- Holds one end of a drawer's hanging handle and fixes it to the drawer's front. Two a drawer, 2,000 a year.
- The handle's pivot is 5 mm in diameter and 7 long from its shoulder; the post is centred 2.5 from that shoulder. The pivot must turn freely.
- Datum: the pivot's axis, 5.5 in front of the drawer's face.
- On the way back from the axis come a 1.2 mm metal plate with a slot of 4.5 x 3.4 (4.5 along the pivot), a 20 mm wooden front with a 5 mm hole, and a washer of 5.3 x 15 x 1.2 on the inside.
- Load: 75 N straight out from the front.
- Hands reach into the drawer, so nothing sharp may stand up behind the washer.
- It is fitted by hand, from the front.

A split pin does the whole job in one piece: an eye in front, and two legs that go through and are spread behind. It is folded round a mandrel from annealed flat wire, 4 x 1.5 mm. The steel is a soft cold-heading grade, because the legs are bent once more in the drawer.

The eye's bore is 5.6, for 0.6 mm of play. At 4 wide, the eye clears the handle's shoulder by 0.5 mm. Behind it the legs close to 3.05 mm together and pass the slot, while the wider eye cannot follow.

The legs turn outward on the washer with an inside radius of 0.75, half the thickness. Their tips end 7.3 mm from the centre, within the washer's 7.5 mm radius, so they catch no finger.

Each leg takes 37.5 N. In the eye the lever is at most 2.8 mm, which gives about 80 MPa; soft steel yields near 200.

The model, in OpenSCAD:

```openscad
// Eye post. A split pin: the eye lies round the x axis, and the legs run along y.

$fn = 96;

FRONT_T = 20;
PIVOT_OUT = 5.5;
WIRE_W = 4;
WIRE_T = 1.5;
WIRE_R = 0.7;
EYE_D = 5.6;
NECK_R = 2.25;
LEG_GAP = 0.05;
CLINCH_R = 1.5;  // the legs are spread over a washer
CLINCH_L = 5;
WASHER_T = 1.2;
EYE_R = (EYE_D + WIRE_T) / 2;
LEG_Z = (WIRE_T + LEG_GAP) / 2;
NECK_ANGLE = acos((LEG_Z + NECK_R) / (EYE_R + NECK_R));
NECK_Y = (EYE_R + NECK_R) * sin(NECK_ANGLE);
SHANK_L = PIVOT_OUT + FRONT_T + WASHER_T + WIRE_T / 2 - CLINCH_R - NECK_Y;
clinched = true;

EPS = 0.01;       // overlap of straight wire with a bend
EPS_ANGLE = 0.1;  // overlap of the eye with the necks

module wire_section() {
    offset(r = WIRE_R)
        square([WIRE_T - 2 * WIRE_R, WIRE_W - 2 * WIRE_R], center = true);
}

// wire bent round the z axis, from angle start to angle end
module bend(r, start, end) {
    rotate(start)
        rotate_extrude(angle = end - start)
            translate([r, 0])
                wire_section();
}

// one leg with its neck, drawn flat: x along the leg, y away from the other leg
module leg() {
    translate([NECK_Y, LEG_Z + NECK_R])
        bend(NECK_R, 270 - NECK_ANGLE, 270);

    translate([NECK_Y - EPS, LEG_Z])
        rotate([90, 0, 90])
            linear_extrude(EPS + SHANK_L
                           + (clinched ? EPS : PI / 2 * CLINCH_R + CLINCH_L))
                wire_section();

    if (clinched)
        translate([NECK_Y + SHANK_L, LEG_Z + CLINCH_R]) {
            bend(CLINCH_R, 270, 360);
            translate([CLINCH_R, -EPS])
                rotate([-90, 0, 0])
                    linear_extrude(CLINCH_L + EPS)
                        wire_section();
        }
}

module post() {
    // stand the flat drawing up in the yz plane
    rotate([90, 0, 90]) {
        bend(EYE_R, 90 - NECK_ANGLE - EPS_ANGLE, 270 + NECK_ANGLE + EPS_ANGLE);
        leg();
        mirror([0, 1, 0]) leg();
    }
}

post();
```
